A mixer's steel drum is held only at its base, by a bearing hub of 74 mm diameter welded under it, and this part braces the joint. Take the underside of the drum's flat base as datum. The base is flat to a radius of 160 mm and then rises outward at 25.6°; the hub reaches 95 mm down, and a fixed yoke passes 102 mm down. Two screws with 16 mm heads on sealing rings enter the base from below, opposite each other at a radius of 140 mm, and must stay within reach of a screwdriver. The batch pulls across the drum's axis with 1,600 N, 240 mm above the datum, and the direction turns with every revolution. 4,000 are needed yearly.

The thin base alone would flex at the hub with every turn. I add a second ring of support lower on the hub, about 60 mm below the base, so the moment becomes a pair of opposed forces: 1,600 × 240 / 60 = 6.4 kN each. The base also takes the side pull of 1.6 kN itself, so it carries 8.0 kN and the lower ring 6.4 kN.

The shape is a plain cone that carries the drum's own 25.6° slope straight on to the hub. The force then runs along the sheet instead of bending it. At the hub, 6,400 / (π × 37 × 2.28) gives about 24 MPa before any weld effects.

The outer edge, at 180 mm radius, lies flat on the drum's sloping underside for a seam. The 74.2 mm hole slips over the hub. Two 22 mm holes, square to the sheet, let the screws and their seals through.

DC01 sheet, 2.28 mm thick, is drawn from a round blank, trimmed and then pierced. It forms easily and welds to both neighbours.

CAD program (FreeCAD, mm):

```python
"""Hub dish. A plain cone, so that the drum's moment passes through the sheet without bending it.

z points up into the drum; its origin is on the drum's axis, 241.52 mm above the underside of the flat base.
"""

from math import hypot
import FreeCAD as App
import Part
from FreeCAD import Vector

DRUM_T = 1.52
LIGHT_T = 2.28
BASE_Z, BASE_R, KNEE = -240, 160, (281, -182)
BASE_SLOPE = (KNEE[1] - BASE_Z) / (KNEE[0] - BASE_R)
BLADE_BASE_SCREW = (-16, 139)
SEAL_ROOM = 22
HUB_D = 74
DISH_R, DISH_HOLE = 180, HUB_D + 0.2


def turned(*points):
    """A half section of (radius, z), revolved about z."""
    outline = [Vector(r, 0, z) for r, z in points]
    section = Part.Face(Part.makePolygon(outline + outline[:1]))
    return section.revolve(Vector(0, 0, 0), Vector(0, 0, 1), 360)


def drill(d, origin, normal, depth=200):
    """A cutter for a hole, from just above a plane down through it."""
    return Part.makeCylinder(d / 2, depth, origin + normal, normal * -1)


BLADES = [0, 180]


def dish_z(r):
    """The drum's sloping underside, which the dish carries straight on to the hub."""
    return BASE_Z + (r - BASE_R) * BASE_SLOPE - DRUM_T * hypot(1, BASE_SLOPE)


def dish_hole():
    """Square to the sheet, under one of the two screws in the drum's base."""
    out = Vector(*BLADE_BASE_SCREW, 0)
    origin = out + Vector(0, 0, dish_z(out.Length))
    normal = Vector(0, 0, 1) - out * (BASE_SLOPE / out.Length)
    return origin, normal.normalize()


face = [(r, dish_z(r)) for r in (DISH_HOLE / 2, DISH_R)]
dish = turned(*face, *[(r, z - LIGHT_T * hypot(1, BASE_SLOPE)) for r, z in face[::-1]])
for blade in BLADES:
    dish = dish.cut(drill(SEAL_ROOM, *dish_hole()).rotated(Vector(0, 0, 0), Vector(0, 0, 1), blade))

result = dish
Part.show(result)
```
